Two bolts at the top of a safe door must rise together by 23 mm when a 12 mm pin moves 28 mm sideways. Take the door plate's face and the centre of the door's height as datums, and the middle between the bolts as the vertical axis. The pin travels from -14 to +14 mm across that axis, 72 mm up. The bolts are 25 mm across, at ±62.5 mm and 25 mm off the plate; when drawn in, their flat ends start 128 mm up, and each takes an M8 screw. Two guide posts 72 mm up leave 60.4 mm between them, and the part slides on their feet, 3.5 mm off the plate; another slide passes over it 8 mm off the plate, up to 112 mm up. If the bolts jam, the pin pushes with 600 N. It runs greased; 1,000 a year.

Between the posts' feet and the upper slide there are 4.5 mm, so the part is a 4 mm plate of S235, laser-cut, folded once and zinc-plated.

It is a T. The stem is 60 mm wide, with 0.4 mm of play between the posts, which guide it level with the pin so that it doesn't cock. The head is 150 mm wide, enough to back both bolts fully. Beyond the upper slide it folds up into a 34.5 mm flange, with two 9 mm holes for the bolts' screws.

The pin runs in a slot sloping at atan(23 / 28) = 39 degrees. The slot is 12.4 mm wide and has 1 mm of overrun at each end. At 600 N sideways its flank carries 600 / sin 39° = 950 N, or 20 MPa over 12 x 4 mm. At least 8 mm of plate remains round it.

CAD program (OpenSCAD, mm):

```openscad
// Upper carrier, drawn in. Its underside lies on z = 0, which is 3.5 mm off the door plate's face.

$fn = 96;

CLEARANCE = [[4, 4.5], [5, 5.5], [6, 6.6], [8, 9], [12, 13]];  // holes for metric screws
CASE_H = 352;
BOLT_D = 25;
BOLT_Z = 25;
UPRIGHT_X = 28;
UPRIGHT_PITCH = 125;
BOLT_XS = [for (side = [-1, 1]) UPRIGHT_X + side * UPRIGHT_PITCH / 2];
END_BOLT_L = 50;
BOLT_TAP = 8;
CRANK_R = 56;
TURN = 60;
STROKE = CRANK_R * (1 - cos(TURN));  // the pin's travel sideways
RISE = 23;  // the bolts' travel upward
CARRIER_T = 4;
UPRIGHT_Z = 3.5;
FLANGE_TOP = 38;
SLOT_PLAY = 0.4;
OVERRUN = 1;
UPRIGHT_Y = CASE_H / 2 + 2 - END_BOLT_L;
PIN_D = 12;
CAM_Y = 72;
STEM_W = 60;
STEM_Y = CAM_Y - RISE - 15;
TEE_Y = 100;
EPS = 0.01;

bend_y = UPRIGHT_Y - 2 * CARRIER_T;
end_x = UPRIGHT_PITCH / 2 + BOLT_D / 2;
half = [[STEM_W / 2, STEM_Y], [STEM_W / 2, TEE_Y], [end_x, TEE_Y], [end_x, bend_y]];

function arc(centre, r, from, to, steps = 24) =
    [for (i = [0 : steps])
        let (a = from + (to - from) * i / steps)
        centre + r * [cos(a), sin(a)]];

// Section of folded sheet, from its outside corners taken anticlockwise.
module folded(t, start, corner, end) {
    centre = [corner.x - 2 * t, start.y + 2 * t];
    polygon(concat(
        [start],
        arc(centre, 2 * t, -90, 0),
        [end, [end.x - t, end.y]],
        arc(centre, t, 0, -90),
        [[start.x, start.y + t]]
    ));
}

module outline() {
    offset(r = -CARRIER_T) offset(delta = CARRIER_T)
        offset(r = CARRIER_T) offset(delta = -CARRIER_T)
            polygon(concat(half, [for (i = [len(half) - 1 : -1 : 0]) [-half[i].x, half[i].y]]));
    // the corners at the bend stay square
    translate([-end_x, TEE_Y + CARRIER_T])
        square([2 * end_x, bend_y - TEE_Y - CARRIER_T]);
}

// cam slot
module slot() {
    translate([0, CAM_Y - RISE / 2])
        rotate(-atan2(RISE, STROKE))
            hull()
                for (side = [-1, 1])
                    translate([side * (norm([STROKE, RISE]) / 2 + OVERRUN), 0])
                        circle(d = PIN_D + SLOT_PLAY);
}

module plate() {
    linear_extrude(CARRIER_T)
        difference() {
            outline();
            slot();
        }
}

module flange() {
    rotate([90, 0, 90])
        linear_extrude(2 * end_x, center = true)
            folded(CARRIER_T, [bend_y - 1, 0], [UPRIGHT_Y, 0], [UPRIGHT_Y, FLANGE_TOP - UPRIGHT_Z]);
}

module holes() {
    for (x = BOLT_XS)
        translate([x - UPRIGHT_X, UPRIGHT_Y + EPS, BOLT_Z - UPRIGHT_Z])
            rotate([90, 0, 0])
                cylinder(h = CARRIER_T + 2 * EPS, d = lookup(BOLT_TAP, CLEARANCE));
}

difference() {
    union() {
        plate();
        flange();
    }
    holes();
}
```
